Bolts a servo motor to a machine and holds its front bearing. Datum: mounting face, plus to the rear; angles anticlockwise seen from behind.
- Machine: 130 mm square face, pilot 110 h7 x 6 mm, four M8 bolts with 16 mm washers on a 145 mm circle at the corners.
- Bearing: 62 mm outside, from 5.5 to 22.5 mm, pressed rearwards with 15 kN. A 52 mm ring turns behind it from 25 mm.
- Retainer: 89.8 mm disc from -6 to +1 mm, with an O-ringed 61.97 mm spigot, that may press only on the bearing; six M4 screws on an 80 mm circle, one at the top, tips at 8 mm.
- Housing: 118 mm bore, end face at 11 mm. Four M5 tie screws at radius 68 mm, 58° and every 90°, tips at 4.5 mm; 5 mm dowel at 122°, in to 7 mm.
- Keep clear: winding behind 17 mm outside radius 36.5 mm; magnets behind 27.5 mm.
- Loads: 907 N radial at the bearing, 21.5 N m.
- IP65. 20,000 a year.

The shaft must run true to the machine's pilot, so mounting face, pilot and bearing seat are cut in one clamping. The retainer's recess, the housing's seat and spigot, the shoulder's back and the holes are cut too. The rest can stay as cast, which at 20,000 a year points to a die casting in A380.

The bearing's 15 kN goes into a shoulder 4 mm thick, 55 mm inside, with a 0.8 mm root radius. With the force in the middle of its 3.5 mm width, bending at the root decides: 15,000 / (π x 62) x 1.75 x 6 / 4² = 51 MPa, about a third of the alloy's yield strength. The 55 mm opening also clears the ring that turns behind the bearing.

The recess for the retainer is 1.3 mm deep behind the face. That leaves 0.3 mm under the disc, so the screws' force reaches the bearing.

The plate is 11 mm thick at its edge but cored from behind to a 4.5 mm web. Bosses stand where the bolts, tie screws and dowel need depth, and ribs tie them to the rim. The six ribs across the pilot's hollow are 8.5 mm long, centred at radius 50 mm, so they end inside the hollow's two walls, which span 11 mm as cast. Ribs 18.5 mm long would stand 3.7 mm into the retainer's recess and 3.7 mm outside the pilot, with their draft the wrong way, and lock the casting in its die. All threads are blind, so no water passes them. A 117.97 mm spigot, 5 mm long, centres the housing and carries an O-ring groove 1.15 mm deep.

The part in build123d (millimetres):

```python
"""Front flange."""

import math
from functools import cache
from build123d import *

DRAFT = 1.5  # on die castings
STOCK = 0.5  # on cast faces that are machined
CAST_R, ROOT_R = 1, 0.5  # in cast corners, and at the roots of ribs and bosses
LEAD_IN = 0.5
EDGE_BREAK = 0.3  # on cut edges that a hand meets
SLIP = 0.03  # a spigot's clearance, on the diameter
PITCH = {2: 0.4, 2.5: 0.45, 3: 0.5, 4: 0.7, 5: 0.8, 6: 1}  # ISO coarse threads
GROOVE_W = 2
GROOVE_DEEP = 1.15
GROOVE_FROM = 1.5
SPIGOT_L = 5
FRAME, FLANGE_R, FLANGE_T = 130, 8, 11
FLANGE_DRAFT, FLANGE_CHAMFER = 1, 1
BOLT_PCD, BOLT_D = 145, 9
PILOT_D = 110 - 0.02
PILOT_H = 6
WEB_AT, RIB_AT, RIB_W = 4.5, 11, 3
LUG_W, LUG_AT = 8, 14
CORING_R, CORING_W, CORING_AT = 50, 4, -2.5  # hollows the pilot from behind
WALL = 3
BOLT_SEAT_D, CORED_LEAD_D = 17, 3.8  # the seat takes an M8 washer
EDGE_WALL, RIM_R, TIE_BOSS_D = 2.5, 60.2, 10
RETAINER_D, RETAINER_AT = 90, 1
RETAINER_PCD = 80
RETAINER_SCREWS = 6
RETAINER_TAP = 8.5  # the screws are tightened to 2 N m, 2.5 kN each
CLAMP_GAP = 0.3  # the retainer bears on the outer ring, even on one that is 0.12 narrow
FRONT_BEARING, FRONT_BEARING_AT = (25, 62, 17, 37), 5.5  # 6305
FRONT_STOP_AT = FRONT_BEARING_AT + FRONT_BEARING[2]
FRONT_STOP_D, FRONT_STOP_T, FRONT_STOP_R = 55, 4, 0.8  # takes the retainer's 15 kN with 50 MPa through its root
HUB_WALL = 4.5
FRONT_BORE = 118
TIE_R = 68
TIE_ANGLE = 58
TIE_TAP = 7.7
DOWEL_D = 5
DOWEL_IN = 4
CORNER = FRAME / math.sqrt(2)  # clears the flange's corners


def lean(height, angle=DRAFT):
    return height * math.tan(math.radians(angle))


def polar(radius, angle):
    return radius * math.cos(math.radians(angle)), radius * math.sin(math.radians(angle))


def outline(points, plane=Plane.XY):
    """A polygon; a third number rounds that corner."""
    with BuildSketch(plane) as shape:
        Polygon(*[p[:2] for p in points], align=None)
        for x, y, radius in (p for p in points if len(p) == 3):
            fillet(shape.vertices().sort_by_distance((x, y, 0))[0], radius)
    return shape.sketch


def section(points):
    """Half of a round piece, from points (radius, z)."""
    return outline(points, Plane.XZ)


def groove(diameter, start, width=GROOVE_W, deep=GROOVE_DEEP):
    """The section of a groove in a round face; a negative depth lies in a bore."""
    mouth, floor = diameter / 2 + math.copysign(0.2, deep), diameter / 2 - deep
    return section([(floor, start), (mouth, start), (mouth, start + width), (floor, start + width)])


def drill_depth(d, depth):
    return round(depth + 1.5 * PITCH[d] + 0.1, 1)


def tapped(d, depth, point=140):
    """A blind tapped hole that goes down from z = 0, with its countersink and its drill's point."""
    core, floor, mouth = (d - PITCH[d]) / 2, drill_depth(d, depth), d / 2 + 0.2
    with BuildPart() as hole:
        revolve(section([(0, 0), (mouth, 0), (d / 2, -0.2), (d / 2, -depth), (core, -depth), (core, -floor), (0, -floor - lean(core, 90 - point / 2))]), Axis.Z)
    return hole.part


def facing(z, way):
    """A plane across the axis that looks to the rear (1) or the front (-1), with Y up."""
    return Plane((0, 0, z), x_dir=(way, 0, 0), z_dir=(0, 0, way))


TIE_SCREWS = [polar(TIE_R, TIE_ANGLE + 90 * i) for i in range(4)]
SPARE_PORTS = [(-x, y) for x, y in TIE_SCREWS]
DOWEL = SPARE_PORTS[0]
BOLT_HOLES = [polar(BOLT_PCD / 2, 45 + 90 * i) for i in range(4)]
RETAINER_HOLES = [polar(RETAINER_PCD / 2, 90 + 360 / RETAINER_SCREWS * i) for i in range(RETAINER_SCREWS)]
FLANGE_SPIGOT_R, FLANGE_SPIGOT_AT = (FRONT_BORE - SLIP) / 2, FLANGE_T + SPIGOT_L
FLANGE_BACK = [(FLANGE_SPIGOT_R - 2 * WALL, FLANGE_SPIGOT_AT), (FLANGE_SPIGOT_R - LEAD_IN, FLANGE_SPIGOT_AT), (FLANGE_SPIGOT_R, FLANGE_SPIGOT_AT - LEAD_IN), (FLANGE_SPIGOT_R, FLANGE_T), (CORNER, FLANGE_T)]
FLANGE_FACE = [(RETAINER_D / 2 - 2, -PILOT_H), (PILOT_D / 2 - FLANGE_CHAMFER, -PILOT_H), (PILOT_D / 2, FLANGE_CHAMFER - PILOT_H), (PILOT_D / 2, 0), (CORNER, 0)]
RECESS_AT = RETAINER_AT + CLAMP_GAP
FLANGE_BORE = [(RETAINER_D / 2 + 0.3, -PILOT_H), (RETAINER_D / 2, 0.3 - PILOT_H), (RETAINER_D / 2, RECESS_AT), (FRONT_BEARING[1] / 2 + LEAD_IN, RECESS_AT), (FRONT_BEARING[1] / 2, RECESS_AT + 2 * LEAD_IN), (FRONT_BEARING[1] / 2, FRONT_STOP_AT, FRONT_STOP_R), (FRONT_STOP_D / 2 - 1, FRONT_STOP_AT)]


def skimmed(contour, z):
    """The stock between a contour and the plane z."""
    return section([*contour, (contour[-1][0], z), (contour[0][0], z)])


def bored(contour):
    """The stock between a contour and the axis."""
    return section([*contour, (0, contour[-1][1]), (0, contour[0][1])])


@cache
def front_flange_casting():
    front, back, rim_end, hub_end = -PILOT_H - STOCK, FLANGE_T + STOCK, FLANGE_SPIGOT_AT + STOCK, FRONT_STOP_AT + FRONT_STOP_T + STOCK
    pilot, recess, seat = PILOT_D / 2 + STOCK, RETAINER_D / 2 - STOCK, FRONT_BEARING[1] / 2 - STOCK
    hub, rim, stop = FRONT_BEARING[1] / 2 + HUB_WALL, FRONT_BORE / 2 - WALL, FRONT_STOP_D / 2
    with BuildPart() as casting:
        with BuildSketch(Plane.XY.offset(back)):
            RectangleRounded(FRAME, FRAME, FLANGE_R)
        extrude(amount=-FLANGE_T - 2 * STOCK, taper=FLANGE_DRAFT)
        with BuildSketch(Plane.XY.offset(back)):  # the plate's back is cored out
            RectangleRounded(FRAME - 2 * EDGE_WALL, FRAME - 2 * EDGE_WALL, FLANGE_R - EDGE_WALL)
        extrude(amount=WEB_AT - back, taper=DRAFT, mode=Mode.SUBTRACT)
        fillet(casting.edges().filter_by_position(Axis.Z, WEB_AT - 0.01, WEB_AT + 0.01), ROOT_R)
        Cylinder(rim + 1, 2 * FRAME, mode=Mode.SUBTRACT)
        revolve(section([
            (recess, front), (pilot, front), (pilot + lean(PILOT_H), -STOCK), (RIM_R + 1, -STOCK), (RIM_R + 1, WEB_AT), (RIM_R + lean(back - WEB_AT), WEB_AT, ROOT_R), (RIM_R, back),
            (FRONT_BORE / 2 + STOCK + lean(SPIGOT_L), back), (FRONT_BORE / 2 + STOCK, rim_end), (rim, rim_end), (rim - lean(rim_end - WEB_AT), WEB_AT, CAST_R),
            (CORING_R + CORING_W / 2, WEB_AT, CAST_R), (CORING_R + CORING_W / 2 - lean(WEB_AT - CORING_AT, 4), CORING_AT, CAST_R), (CORING_R - CORING_W / 2 + lean(WEB_AT - CORING_AT, 4), CORING_AT, CAST_R), (CORING_R - CORING_W / 2, WEB_AT, CAST_R),
            (hub + lean(hub_end - WEB_AT) + 0.25, WEB_AT, CAST_R), (hub + lean(hub_end - LUG_AT - 1), LUG_AT + 1), (hub, hub_end, CAST_R), (stop + lean(FRONT_STOP_T + 2 * STOCK, 5), hub_end), (stop, FRONT_STOP_AT - STOCK),
            (seat - lean(FRONT_STOP_AT - RECESS_AT), FRONT_STOP_AT - STOCK, CAST_R), (seat, RECESS_AT - STOCK), (recess - lean(RECESS_AT + PILOT_H), RECESS_AT - STOCK, CAST_R)]), Axis.Z)
        with BuildSketch(Plane.XY.offset(WEB_AT - 1)):  # lugs for the retainer's screws
            with PolarLocations((hub + RETAINER_PCD / 2) / 2 + 0.5, RETAINER_SCREWS, 90):
                SlotCenterToCenter(RETAINER_PCD / 2 - hub - 1, LUG_W + 2 * lean(LUG_AT - WEB_AT + 1))
        extrude(amount=LUG_AT - WEB_AT + 1, taper=DRAFT)
        fillet(casting.edges(Select.NEW), ROOT_R)
        with BuildSketch(Plane.XY.offset(CORING_AT - 1)):  # ribs from the lugs to the rim
            with PolarLocations(CORING_R, RETAINER_SCREWS, 90):
                Rectangle((PILOT_D - RETAINER_D) / 2 - 1.5, RIB_W + 2 * lean(WEB_AT - CORING_AT))  # ends inside the hollow's two walls
        extrude(amount=WEB_AT - CORING_AT + 1, taper=DRAFT)
        with BuildSketch(Plane.XY.offset(WEB_AT - 1)):
            with PolarLocations((RETAINER_PCD / 2 + rim + 1) / 2, RETAINER_SCREWS, 90):
                Rectangle(rim + 1 - RETAINER_PCD / 2, RIB_W - 0.4)
        extrude(amount=RIB_AT - WEB_AT + 1, taper=DRAFT)
        x, y = TIE_SCREWS[0]
        with BuildSketch(Plane.XY.offset(WEB_AT)), PolarLocations(0, 4), Locations((x, y), (-x, y)):  # bosses for the tie screws and the dowel, tied to the wall
            Circle(TIE_BOSS_D / 2)
            Rectangle(TIE_BOSS_D, FRAME / 2 - 1 - y, align=(Align.CENTER, Align.MIN))
        extrude(amount=back - WEB_AT, taper=2 * DRAFT)
        with BuildSketch(Plane.XY.offset(WEB_AT)), PolarLocations(0, 2, 0, 2 * (90 - TIE_ANGLE), endpoint=True), PolarLocations(RIM_R - 1, 4, TIE_ANGLE):  # and to the rim
            Rectangle(TIE_R - RIM_R - 1, RIB_W, align=(Align.MIN, Align.CENTER))
        extrude(amount=back - WEB_AT, taper=2 * DRAFT)
        with BuildSketch(Plane.XY.offset(WEB_AT)), PolarLocations(BOLT_PCD / 2, 4, 45):  # seats for the bolts' heads
            Circle(BOLT_SEAT_D / 2)
        extrude(amount=back - WEB_AT, taper=2 * DRAFT)
        with BuildSketch(Plane.XY.offset(WEB_AT)), PolarLocations(BOLT_PCD / 2, 4, 45):
            Rectangle(BOLT_PCD - FRONT_BORE + 1, RIB_W + 0.5)
        extrude(amount=back - WEB_AT, taper=2 * DRAFT)
        with BuildSketch(Plane.XY.offset(back)), PolarLocations(BOLT_PCD / 2, 4, 45):  # cored bolt holes
            Circle(BOLT_D / 2 - STOCK)
        extrude(amount=-FLANGE_T - 2 * STOCK, taper=2 * DRAFT, mode=Mode.SUBTRACT)
        with BuildSketch(Plane.XY.offset(back)), Locations(*TIE_SCREWS, *SPARE_PORTS):  # leads for the drills
            Circle(CORED_LEAD_D / 2)
        extrude(amount=WEB_AT - back, taper=2 * DRAFT, mode=Mode.SUBTRACT)
    return casting.part


def dowel_hole():
    """Reamed for the dowel, going down from z = 0."""
    r = DOWEL_D / 2
    with BuildPart() as hole:
        revolve(section([(0, 0), (r + 0.3, 0), (r, -0.3), (r, -DOWEL_IN), (r - 0.1, -DOWEL_IN), (r - 0.1, -DOWEL_IN - 0.6), (0, -DOWEL_IN - 0.6)]), Axis.Z)
    return hole.part


with BuildPart() as flange:
    add(front_flange_casting())
    split(bisect_by=Plane.XY.offset(FRONT_STOP_AT + FRONT_STOP_T), keep=Keep.BOTTOM)
    revolve(skimmed(FLANGE_BACK, FLANGE_SPIGOT_AT + 1), Axis.Z, mode=Mode.SUBTRACT)
    revolve(groove(2 * FLANGE_SPIGOT_R, FLANGE_T + GROOVE_FROM), Axis.Z, mode=Mode.SUBTRACT)
    revolve(skimmed(FLANGE_FACE, -PILOT_H - 1), Axis.Z, mode=Mode.SUBTRACT)
    revolve(bored(FLANGE_BORE), Axis.Z, mode=Mode.SUBTRACT)
    mounting_face = flange.faces().filter_by(Plane.XY).filter_by_position(Axis.Z, -0.01, 0.01).sort_by(SortBy.AREA)[-1]
    chamfer(mounting_face.outer_wire().edges(), FLANGE_CHAMFER)
    housing_seat = flange.faces().filter_by(Plane.XY).filter_by_position(Axis.Z, FLANGE_T - 0.01, FLANGE_T + 0.01).sort_by(SortBy.AREA)[-1]
    chamfer(housing_seat.outer_wire().edges(), EDGE_BREAK)
    with Locations(facing(0, -1), facing(FLANGE_T, 1)), Locations(*BOLT_HOLES):
        CounterSinkHole(BOLT_D / 2, BOLT_D / 2 + EDGE_BREAK, FLANGE_T, counter_sink_angle=90)
    with Locations(facing(RECESS_AT, -1)), Locations(*RETAINER_HOLES):
        add(tapped(4, RETAINER_TAP), mode=Mode.SUBTRACT)
    with Locations(facing(FLANGE_T, 1)):
        with Locations(*TIE_SCREWS):
            add(tapped(5, TIE_TAP, point=180), mode=Mode.SUBTRACT)
        with Locations(DOWEL):
            add(dowel_hole(), mode=Mode.SUBTRACT)

result = flange.part
```
